The shaft joins a knee motor's rotor to its planetary gearbox and carries the sun gear. z runs from the gearbox's output face toward the motor.
- Sun: 12 teeth, module 1, 20°. It drives three 54-tooth wheels at z 20.5 to 27, on 33 mm centres, which are cut with a profile shift of -0.3.
- A 10 mm ball bearing, 5 mm wide, is already fixed in the gearbox at z 2.7. The shaft enters it blind from the motor's side, between wheels that leave a 10.6 mm circle free, and must be able to slide there.
- From z 28 to 86.5 a sleeve, the rotor hub (z 44 to 75.5, 3 × 3 × 16 key at its middle), a ball bearing and an encoder hub, all of 10 mm bore, are to be clamped together.
- Torque 8.3 N m at peak, 1,500 rpm, both ways.
- Four a year.

Twelve teeth have a root circle of 10.1 mm, which leaves no rim round a 10 mm bore, so the sun is cut on the shaft. The profile shift of +0.3 matches the wheels and keeps so small a gear from being undercut. Each tooth takes 8.3 / 0.006 / 3 = 461 N, hence 16MnCr5 with case-hardened teeth.

Only 10.6 mm is free between the wheels, so no shoulder or sleeve can pass to hold the front bearing. The front end is a plain 9.99 mm push fit with a 0.5 mm chamfer to find the bore. Behind the sun the shaft is ground to 10.006 mm for a firm seat.

The teeth's rear face is the stop for the whole stack. The shaft ends at z 86.2, 0.3 mm short of it, so a screw in its M4 end thread clamps the stack and not the shaft. At the key seat, taken as 8.2 mm round, peak torque gives 77 MPa.

CAD program (build123d, mm):

```python
"""Knee sun shaft."""

import math
from typing import NamedTuple
from build123d import *

def polar(radius, angle):
    return radius * math.cos(math.radians(angle)), radius * math.sin(math.radians(angle))


PITCH = {2.5: 0.45, 3: 0.5, 4: 0.7, 5: 0.8, 6: 1.0, 8: 1.25}
BEARINGS = {"6800": (10, 19, 5, 12.9), "6900": (10, 22, 6, 13.8)}  # bore, outside, width, inner ring
KEY_WIDTH = 3
KEY_LENGTH = 16
KEY_SEAT = 1.8
LEAD_IN = 0.3
BEARING_FIT = 0.006
PUSH = 0.01
MODULE, PRESSURE_ANGLE, TOOTH_THINNING = 1, 20, 0.04
SUN_TEETH = 12
SUN_SHIFT = 0.3  # the large planets have as much the other way
CARRIER_THICK = 8
GEAR_GAP = 21
GEARBOX_LENGTH = 2 * CARRIER_THICK + GEAR_GAP
SUN_AT, SUN_WIDTH, SHAFT_D, SHAFT_TAIL_D = 19, 9, 10, 8
MOUNT_THICK = 6
HUB_LENGTH = 31.5
HUB_KEY_AT = 16
MOTOR_END = HUB_LENGTH + BEARINGS["6800"][2]  # outer face of the cover's bearing
ENCODER_HUB = 6
LOWER_IN = 46.5  # inner faces of the lower side plates
KNEE_MOTOR_AT = -LOWER_IN + GEARBOX_LENGTH + 1 + MOUNT_THICK
Z = Vector(0, 0, 1)


def loop(corners, radius=0):
    """A face through corners (x, y). A third value is that corner's own radius, or "arc" for a point on an arc between its neighbours."""
    ends = [k for k, c in enumerate(corners) if "arc" not in c]
    edges = []
    for a, b in zip(ends, ends[1:] + ends[:1]):
        between = corners[(a + 1) % len(corners)]
        edges.append(Edge.make_three_point_arc(corners[a][:2], between[:2], corners[b][:2]) if "arc" in between else Edge.make_line(corners[a][:2], corners[b][:2]))
    face = Face(Wire(edges))
    for corner in (corners[k] for k in ends):
        if size := corner[2] if len(corner) > 2 else radius:
            face = face.fillet_2d(size, [min(face.vertices(), key=lambda v: (Vector(v) - Vector(corner[:2])).length)])
    return face if face.normal_at().Z > 0 else -face


def slab(faces, start, end, mode=Mode.ADD, plane=Plane.XY):
    """Extrudes outlines from one height to another."""
    for face in faces if isinstance(faces, list) else [faces]:
        extrude(plane.offset(start) * face, amount=end - start, dir=plane.z_dir, mode=mode)


def stadium(x, y0, y1, radius):
    """A bar with round ends along y, between the centres y0 and y1."""
    return loop([(x + radius, y0), (x + radius, y1), (x, y1 + radius, "arc"), (x - radius, y1), (x - radius, y0), (x, y0 - radius, "arc")])


def spin(profile, mode=Mode.ADD):
    """Revolves a profile of (radius, z) about z."""
    revolve(Plane.XZ * loop(profile), axis=Axis.Z, mode=mode)


def rod(*steps, bore=0, chamfer_by=LEAD_IN):
    """The profile of a stepped round piece from (diameter, from, to), with both ends chamfered."""
    points = [(d / 2, z) for d, *ends in steps for z in ends]
    (r0, z0), (r1, z1), c = points[0], points[-1], chamfer_by
    return [(bore / 2, z0), (r0 - c, z0), (r0, z0 + c), *points[1:-1], (r1, z1 - c), (r1 - c, z1), (bore / 2, z1)]


def facing(point, out):
    return Location(Plane(Vector(point), z_dir=out))


class Bore(NamedTuple):
    """A hole. kind: plain, sunk (countersunk), thread, pin (reamed) or seat (bored, flat floor); mouth: the diameter of its chamfer."""
    kind: str
    d: float
    depth: float
    through: bool = True
    mouth: float = 0

    @property
    def core(self):
        return round(self.d - PITCH[self.d], 2) if self.kind == "thread" else self.d

    @property
    def drilled(self):
        """The depth to which the drill's full diameter goes."""
        return self.depth + (0 if self.through else 3.5 * PITCH[self.d] if self.kind == "thread" else 0.6 if self.kind == "pin" else 0)

    def tool(self):
        r, edge = self.d / 2, max(self.mouth - self.d, 0) / 2
        wall = [(r + edge, 0), (r, -edge)] if edge else [(r, 0)]
        floor = [(r, -self.depth), (0, -self.depth)]
        if not self.through and self.kind in ("thread", "pin"):
            core = self.core / 2 if self.kind == "thread" else r - 0.1
            floor = [floor[0], (core, -self.depth), (core, -self.drilled), (0, -self.drilled - core * math.tan(math.radians(20)))]
        return Solid.revolve(Plane.XZ * loop([(0, 0), *wall, *floor]), 360, Axis.Z)


def thread(size, depth, through=False):
    return Bore("thread", size, depth, through)


def holes(bore, points, out=Z):
    """Cuts one kind of hole at each point of a face that looks along out."""
    tool = bore.tool()
    add([tool.moved(facing(p, out)) for p in points], mode=Mode.SUBTRACT)


def tip_radius(teeth, shift=0):
    return MODULE * (teeth / 2 + 1 + shift)


def gear_corners(teeth, shift=0, thinning=TOOTH_THINNING, root=None, tip=None):
    """Involute teeth, one of them on +x."""
    pressure = math.radians(PRESSURE_ANGLE)
    base, tip = MODULE * teeth / 2 * math.cos(pressure), tip or tip_radius(teeth, shift)
    root = root or tip_radius(teeth, shift) - 2.25 * MODULE

    def half(r):
        roll = math.acos(min(base / r, 1))
        return math.degrees((math.pi / 2 + 2 * shift * math.tan(pressure) - thinning / MODULE) / teeth + math.tan(pressure) - pressure - math.tan(roll) + roll)

    start = max(root, base)
    flank = [(root,)] * (start > root) + [(start,), ((start + tip) / 2, "arc"), (tip,)]
    tooth = [(r, -half(r), *arc) for r, *arc in flank] + [(tip, 0, "arc")] + [(r, half(r), *arc) for r, *arc in reversed(flank)] + [(root, 180 / teeth, "arc")]
    return [(*polar(r, a + k * 360 / teeth), *arc) for k in range(teeth) for r, a, *arc in tooth]


def key_seat(shaft, z, length=KEY_LENGTH):
    slab(stadium(0, z - (length - KEY_WIDTH) / 2, z + (length - KEY_WIDTH) / 2, KEY_WIDTH / 2), shaft / 2 - KEY_SEAT, shaft, Mode.SUBTRACT, Plane.YZ)


SUN_D, SUN_END = 2 * tip_radius(SUN_TEETH, SUN_SHIFT), SUN_AT + SUN_WIDTH
KNEE_HUB_AT = KNEE_MOTOR_AT + LOWER_IN
END_THREAD, DRAW = thread(4, 10), 0.3  # the shaft ends short of its stack, so that the end screw clamps it
JOURNAL_D = SHAFT_D + BEARING_FIT
KNEE_LEAD_IN = 0.5  # the knee's shaft finds its bearing blind
KNEE_SHAFT = [(SHAFT_D - PUSH, CARRIER_THICK - BEARINGS["6800"][2], SUN_AT), (SUN_D, SUN_AT, SUN_END), (JOURNAL_D, SUN_END, KNEE_HUB_AT + MOTOR_END + ENCODER_HUB - DRAW)]
steps = KNEE_SHAFT
key_at = KNEE_HUB_AT + HUB_KEY_AT
screw_end = KNEE_SHAFT[2][2]
lead_in = KNEE_LEAD_IN

with BuildPart() as shaft:
    spin(rod(steps[0], (SHAFT_TAIL_D - 1, SUN_AT, SUN_END), steps[2], chamfer_by=lead_in))
    slab(loop(gear_corners(SUN_TEETH, SUN_SHIFT)), SUN_AT, SUN_END)
    key_seat(SHAFT_D, key_at)
    holes(END_THREAD, [(0, 0, screw_end)], Z if screw_end > 0 else -Z)

result = shaft.part
```
